- Joins a thin wafer paddle to a stainless wrist shaft.
- Datum: the shaft's 19 mm collar, z 0, on which the hub rests.
- Shaft spigot: 14.97 mm, with a V groove all round. The root is 12.4 mm across from z 2.0 to 2.5, and the flanks slope at 45°.
- A fixed ring 35 mm across lies 0.5 mm below the hub.
- Paddle: flat underside at z 5, with an end 35 mm wide. Four M3 screws from above on a 13.7 mm radius, at 55° and every 90°; two 2.5 mm locating pins on the same radius at 110° and 290°.
- The paddle is aimed by hand after fitting, then locked, and must not creep or tilt.
- The top must be parallel to the collar: an error grows over 152 mm.
- Next to vacuum and wafers; wiped clean.
- 120 needed a year.

With the paddle on, only the rim can be reached, so the lock works from there. Two M3 threads run in radially at 180° and 270°, at mid-height, z 2.5. That is just above the middle of the groove, so cone-point screws bear under its upper flank and pull the hub down onto the collar. From rim to bore is 10 mm, which hides a 10 mm screw.

The hub is a plain disc of 35 x 5 mm, as wide as the paddle's end. A 3 mm thread in 5 mm of height leaves 1 mm above and below. The paddle's four threads go right through, and the pin holes are reamed 0.02 mm under size for a press fit.

I turn it from C360 brass, which threads cleanly and does not gall on a stainless spigot when it is turned by hand. Both faces are lapped parallel, and nickel plating keeps bare brass away from the wafers.

The model, in CadQuery:

```python
"""Paddle hub."""

import cadquery as cq

DOWEL_FIT = 0.02  # off the hole that a dowel is pressed into
CHAMFER = 0.3  # on turned corners
WRIST_R = 17.5
HUB_HEIGHT = 5
PADDLE_SCREW_R = 13.7
HUB_BORE = 15
HUB_SET_SCREWS = (180, 270)
DOWEL = (2.5, 6)
DOWELS_AT = 110

hub = (
    cq.Workplane("XY")
    .circle(WRIST_R)
    .circle(HUB_BORE / 2)
    .extrude(HUB_HEIGHT)
    .faces("|Z")
    .edges()
    .chamfer(CHAMFER)
)

hub = (
    hub.faces(">Z")
    .workplane(origin=(0, 0, HUB_HEIGHT))
    .polarArray(PADDLE_SCREW_R, 55, 360, 4)
    .hole(3)
    .polarArray(PADDLE_SCREW_R, DOWELS_AT, 360, 2)
    .hole(DOWEL[0] - DOWEL_FIT)
)

for angle in HUB_SET_SCREWS:
    set_screw = (
        cq.Workplane("YZ", origin=(0, 0, HUB_HEIGHT / 2))
        .circle(3 / 2)
        .extrude(WRIST_R)
        .rotate((0, 0, 0), (0, 0, 1), angle)
    )
    hub = hub.cut(set_screw)

result = hub
```
